- Joins a small gearmotor to the worm housing that tilts a robot's screen, inside a narrow neck.
- Datum: the worm's axis at the housing's rear face.
- Housing: four M3 threads at (±18, ±11.5). A ball bearing, 12 × 21 × 5, sits flush with the face and needs holding in; only its outer ring may be touched.
- Motor: 36 diameter, spigot 22 × 2.4, four M3 threads 7 deep on a 28 circle. Its 6 mm shaft enters the worm through this part.
- The neck leaves 44 across x.
- Loads: 200 N of worm thrust toward the motor, 0.4 N m of motor torque.
- The motor is fixed to this part first, then both go onto the housing.
- Greased, indoors. 100 needed yearly.

Two screw patterns overlap here, and one set of heads ends up trapped against the housing. That decides the shape: a 6 mm plate, 43.6 × 36 mm, milled because it needs pockets on both faces.

The motor's screws go in from the housing side, with heads sunk in 6 mm pockets 2 mm deep. That leaves 4 mm under each head, and an M3 × 10 reaches 6 mm into the motor. On the other face a 22.1 mm recess, 2.5 mm deep, centres the spigot.

The housing screws pass just outside the motor's body, so a key reaches them with the motor in place. Their 3.4 mm holes give 0.2 mm of float, which lets the shaft line up with the worm.

The 18 mm centre hole overlaps the bearing by 1.5 mm all round. It holds the outer ring, clears the inner one, and passes the 200 N thrust to four screws at 50 N each.

CAD program (OpenSCAD, mm):

```openscad
// Worm motor plate.

$fn = 96;

CLEAR_M3 = 3.4;
HEAD_MOTOR_D = 36;
HEAD_MOTOR_PCD = 28;
GEAR_HALF = 22;
WORM_PLATE_T = 6;
WORM_PLATE_SCREWS = [36, 23];

eps = 0.01;

function ring_of(radius, count, start = 45) =
    [for (k = [0 : count - 1])
        radius * [cos(start + 360 * k / count), sin(start + 360 * k / count)]];

function corners(width, height) =
    [for (x = [1, -1], y = [1, -1]) [x * width / 2, y * height / 2]];

// A cylinder from z0 to z1.
module rod(d, z0, z1) {
    translate([0, 0, z0])
        cylinder(d = d, h = z1 - z0);
}

// Round holes for the current sketch.
module holes(d, points) {
    for (p = points)
        translate(p)
            circle(d = d);
}

module rounded_rectangle(width, height, r) {
    offset(r = r)
        square([width - 2 * r, height - 2 * r], center = true);
}

difference() {
    linear_extrude(height = WORM_PLATE_T)
        difference() {
            rounded_rectangle(2 * GEAR_HALF - 0.4, HEAD_MOTOR_D, 2);
            holes(18, [[0, 0]]);
            holes(CLEAR_M3, concat(
                corners(WORM_PLATE_SCREWS[0], WORM_PLATE_SCREWS[1]),
                ring_of(HEAD_MOTOR_PCD / 2, 4, 0)));
        }
    rod(22.1, WORM_PLATE_T - 2.5, WORM_PLATE_T + eps);
    for (p = ring_of(HEAD_MOTOR_PCD / 2, 4, 0))
        translate(p)
            rod(6, -eps, 2);
}
```
